The last piece of a robot arm joins the wrist reducer to the customer's tools, which are changed often. Datum: the tool face at z = 0, with x through the tool's pin.

- Tool side: ISO 9409-1-31.5-4-M5. That is a 40 h8 outside free for 6 mm, a 20 H7 bore 6 mm deep, four M5 on a 31.5 mm circle at 45 degrees to x, and a 5 H7 pin hole on the same circle on x.
- Reducer side: output face at z = -11, 55 mm across, with a 20 mm centring bore 2.5 mm deep. It has eight M3 threads, 7 mm deep, on a 47 mm circle from 22.5 degrees, and a slot for a 3 mm pin on x.
- Screws are class 10.9.
- Load: 10 kg at z = 100 mm, and 53 N m about the axis.
- Bare metal, wiped down often. 2,000 a year.

Both ends are round and must run true to each other, so this is a lathe part with its holes drilled on a mill. Stainless 303 cuts freely, and it needs no coating that would wear off as tools are changed.

The 40 mm pilot stands 6 mm proud of a 55 mm collar, 5 mm thick, that covers the reducer's face. A spigot, 19.98 mm across and 2 mm long, centres it there.

The eight M3 heads would foul a tool that uses the whole pilot, so they are sunk 3 mm, flush with the collar. That leaves 2 mm under each head. Their 6 mm seats end 0.5 mm outside the pilot.

Friction carries the torque: 8 screws x 3 kN x 0.15 x 23.5 mm = 85 N m, against 53. The 3 mm pin only sets the angle. The M5 threads run through the full 11 mm.

The part in CadQuery (millimetres):

```python
"""Tool flange. ISO 9409-1-31.5-4-M5, its face on z = 0."""

import cadquery as cq

WRIST_LENGTH = 90
LEAD_IN = 0.5
CLEAR = {3: 3.4}
OUT_D, OUT_PCD, OUT_SCREWS, OUT_SCREW, OUT_PIN = 55, 47, 8, 3, 3
SEAT_D = 6
PILOT = 2  # the spigot enters the reducer's output so far
A6_OUT = 79
FLANGE_D, FLANGE_PCD, FLANGE_BORE, FLANGE_BORE_DEPTH, FLANGE_PIN, FLANGE_COLLAR, FLANGE_SPIGOT = 40, 31.5, 20, 6, 5, 5, 20
FLANGE_SCREW = 5
FLANGE_SUNK = 3  # the screws' heads leave the pilot free for its 6 mm
FLANGE_BACK = A6_OUT - WRIST_LENGTH

back, c = FLANGE_BACK, LEAD_IN
collar = back + FLANGE_COLLAR
bore, pilot, spigot = FLANGE_BORE / 2, FLANGE_D / 2, FLANGE_SPIGOT / 2 - 0.01

# A turned body from its half section (r, z)
flange = (
    cq.Workplane("XZ")
    .polyline([
        (0, -FLANGE_BORE_DEPTH), (bore, -FLANGE_BORE_DEPTH), (bore, -c), (bore + c, 0),
        (pilot - c, 0), (pilot, -c), (pilot, collar),
        (OUT_D / 2, collar), (OUT_D / 2, back),
        (spigot, back), (spigot, back - PILOT + c), (spigot - c, back - PILOT), (0, back - PILOT),
    ])
    .close()
    .revolve(360, (0, 0, 0), (0, 1, 0))
)

# tool screws and tool dowel
flange = (
    flange.copyWorkplane(cq.Workplane("XY"))
    .polarArray(FLANGE_PCD / 2, 45, 360, 4)
    .hole(FLANGE_SCREW)
    .pushPoints([(FLANGE_PCD / 2, 0)])
    .hole(FLANGE_PIN)
)

# output screws in their seats, and output dowel
flange = (
    flange.copyWorkplane(cq.Workplane("XY", origin=(0, 0, collar)))
    .polarArray(OUT_PCD / 2, 180 / OUT_SCREWS, 360, OUT_SCREWS)
    .cboreHole(CLEAR[OUT_SCREW], SEAT_D, FLANGE_SUNK)
    .pushPoints([(OUT_PCD / 2, 0)])
    .hole(OUT_PIN)
)

result = flange
```
